Switches on the sides of an outdoor robot sit in a small metal panel, which is screwed to a plastic housing over a foam gasket. If the foam is crushed flat it stops sealing. This part goes between panel and housing, and sets the squeeze.

- The panel measures 72 × 45 mm. Datum: its centre.
- Six screws of 2.9 mm pass through, at 0 and ±31 mm along and ±18 mm across.
- The gasket is 3 mm thick and must end at 2 mm. Its outline is a slot 69 × 37 mm with round ends, waisted round the two middle screws at a radius of 3.5 mm.
- The housing's flat face offers 100 × 80 mm.
- The panel holds an emergency stop, which may be hit with 500 N.
- It stays visible, in rain and sun. Yearly: 40 pieces.

The gasket must end at 2 mm, so a hard frame of 2 mm sheet round it is the simplest stop. The screws can then be driven home without any feel for the foam. Plastic would creep under them; 6061 doesn't.

The opening follows the gasket's slot. At the two middle screws that edge would cut through the holes, so a round tongue 7 mm across reaches in at each and gives the screw metal to clamp. The corner holes keep about 3 mm of wall to the opening. All six holes are 3.4 mm.

Under the panel more than 900 mm² of metal remains, so a 500 N blow on the button gives about 0.5 MPa.

The outside measures 78 × 52 mm with 5 mm corners. It shows as an even rim of 3 to 3.5 mm round the panel and hides small errors in its position. The frame is laser-cut flat, with no bends, and clear anodised against the weather.

The part in build123d (millimetres):

```python
"""Bezel."""

from build123d import *

CLEAR = {3: 3.4, 4: 4.5, 5: 5.5, 6: 6.6}  # ISO 273 medium
GASKET_GAP = 2
BEZEL = (78, 52)
BEZEL_T = GASKET_GAP
PLATE_SCREWS = [(x, z) for x in (-31, 0, 31) for z in (-18, 18)]
WAIST, WAIST_D = [p for p in PLATE_SCREWS if not p[0]], (7, 14)  # the seal passes inside the two middle screws
PANEL_SEAL = (69, 37)


def holes(d, points):
    with Locations(*points):
        Circle(d / 2, mode=Mode.SUBTRACT)


with BuildPart() as bezel:
    with BuildSketch():
        RectangleRounded(*BEZEL, 5)
        SlotOverall(*PANEL_SEAL, mode=Mode.SUBTRACT)
        with Locations(*WAIST):
            Circle(WAIST_D[0] / 2)
        holes(CLEAR[3], PLATE_SCREWS)
    extrude(amount=BEZEL_T)

result = bezel.part
```
